A syringe pump is set up without tools, and six identical finger nuts do all its clamping: two press a bar onto the barrel, four hold the clamps on the plunger.

- Thread M4. On the fattest barrel only 6.8 mm of stud stands above the bar.
- Each nut must give 50 N finger tight.
- They seat on acrylic, over 4.5 mm holes or across 4.3 mm wide slots.
- Neighbouring screws on the plunger clamps close up to 13 mm between centres; the nuts may touch there but not overlap.
- Undone at every syringe change, with damp fingers at times.
- Drips of water and salt solution.
- 1,800 a year.

At 1,800 a year a small turned part is sensible. Free-cutting steel takes a clean M4 thread and knurl, and nickel plating protects it from drips.

The head is 13 mm across, the most that the closest screws allow. For 50 N the nut needs about 0.2 x 50 x 0.004 = 0.04 N m, an easy turn on that diameter. A straight knurl, 0.2 mm deep at about 1 mm pitch, gives damp fingers a hold.

The nut is 8 mm high with a 1 mm dish in its top, so the thread is 7 mm long and the 6.8 mm of stud fills nearly all of it. The 3.2 mm head sits on a 6.5 mm neck, 4.8 mm above the seat, where fingertips clear the bar. The foot widens to 8 mm to spread the load: over a 4.5 mm hole it bears on 32 mm², or 1.6 MPa on the acrylic.

CAD program (CadQuery, mm):

```python
"""Thumb nut."""

import math
import cadquery as cq

LEAD_IN = 0.4  # at the mouths of seats and threads
THUMB_D, THUMB_H, THUMB_HEAD, THUMB_EDGE = 13, 8, 3.2, 0.4
THUMB_NECK, THUMB_FOOT_D, THUMB_FOOT, THUMB_DISH_D, THUMB_DISH = 6.5, 8, 1.6, 6, 1
KNURL_PITCH, KNURL_DEPTH = 1, 0.2


def knurl(d, h):
    """The grooves of a straight knurl round a head of that diameter."""
    return (
        cq.Workplane("XY")
        .polarArray(d / 2, 0, 360, round(math.pi * d / KNURL_PITCH))
        .polygon(4, 2 * KNURL_DEPTH)
        .extrude(h)
    )


grooves = knurl(THUMB_D, THUMB_H)
head = (
    cq.Workplane("XY", origin=(0, 0, THUMB_H - THUMB_HEAD))
    .circle(THUMB_D / 2)
    .extrude(THUMB_HEAD)
    .edges("%CIRCLE")
    .chamfer(THUMB_EDGE)
)
nut = (
    cq.Workplane("XY")
    .circle(THUMB_FOOT_D / 2)
    .extrude(THUMB_FOOT)
    .union(cq.Workplane("XY").circle(THUMB_NECK / 2).extrude(THUMB_H))
    .union(head)
    .faces(">Z")
    .workplane(origin=(0, 0, THUMB_H))
    .cboreHole(4, THUMB_DISH_D, THUMB_DISH)  # M4
    .faces("<Z")
    .edges(cq.selectors.RadiusNthSelector(0))
    .chamfer(LEAD_IN)
    .cut(grooves)
)

result = nut
```
